A granulator's screen cradle ends at the front in a flat tongue, which a screw clamps up against the deck. Two gussets, one at each side, pass the tongue's load into the cradle's ribs. y runs rearward from the rotor axis, z up from the floor.

- Tongue: underside z 455, from y -188 forward to y -264.
- Behind is an upright sheet, front face y -188, with a 10 thick rib in line behind it from z 380 to 458.
- Clamp screw at y -248. Scrap jammed on the screen loads it with 1,981 N, at worst all through one gusset.
- The left gusset also holds a sprung catch, thread M12 x 1.5, at y -210, z 440. Its hexagon, 14 across flats, seats on the inner face.
- A fixed wall stands 1 outside the rib's outer face.
- A stiffening bar below has its top at z 393.
- 400 a year, preferably all alike.

The load acts 60 in front of the upright sheet, so the gusset is a short bracket that deepens toward its root: 5 at the tip, 45 at the sheet. It reaches 70 forward, past the clamp screw. Blunt ends of 5 leave an edge to weld.

It is 10 thick like the rib and stands in line with it, so the force goes straight through the sheet between them. The same 10 gives the catch its thread.

The weakest section is at the catch's hole, where about 34 of height is left, less the 12 hole. With everything on one gusset, and no help from the tongue, 1,981 N x 38 = 75 N m acts on some 1,730 mm³. That is 44 MPa, so S235 is enough.

The plate is laser cut and tapped. Both gussets get the thread, though only the left one uses it, so one part fits both sides. The lower edge at z 410 stays 17 above the bar.

The part in OpenSCAD (millimetres):

```openscad
// Tongue gusset.

$fn = 96;

BASE_TOP = 465;
RIB_T = 10;
APRON_T = 3;
APRON_Y = -185;
TONGUE_T = 10;
TONGUE_GUSSET = [70, 45, 5];  // length, depth, end
CATCH = [-210, 440];
CATCH_D = 12;
LOCK_Z = BASE_TOP - TONGUE_T;
eps = 0.01;

root = APRON_Y - APRON_T;
length = TONGUE_GUSSET[0];
depth = TONGUE_GUSSET[1];
end = TONGUE_GUSSET[2];

// Extrudes a profile drawn in (y, z) along X.
module pad_x(start, end) {
    translate([start, 0, 0])
        rotate([90, 0, 90])
            linear_extrude(end - start)
                children();
}

difference() {
    pad_x(0, RIB_T)
        polygon([
            [root, LOCK_Z],
            [root - length, LOCK_Z],
            [root - length, LOCK_Z - end],
            [root - end, LOCK_Z - depth],
            [root, LOCK_Z - depth]
        ]);
    pad_x(-eps, RIB_T + eps)
        translate(CATCH)
            circle(d = CATCH_D);
}
```
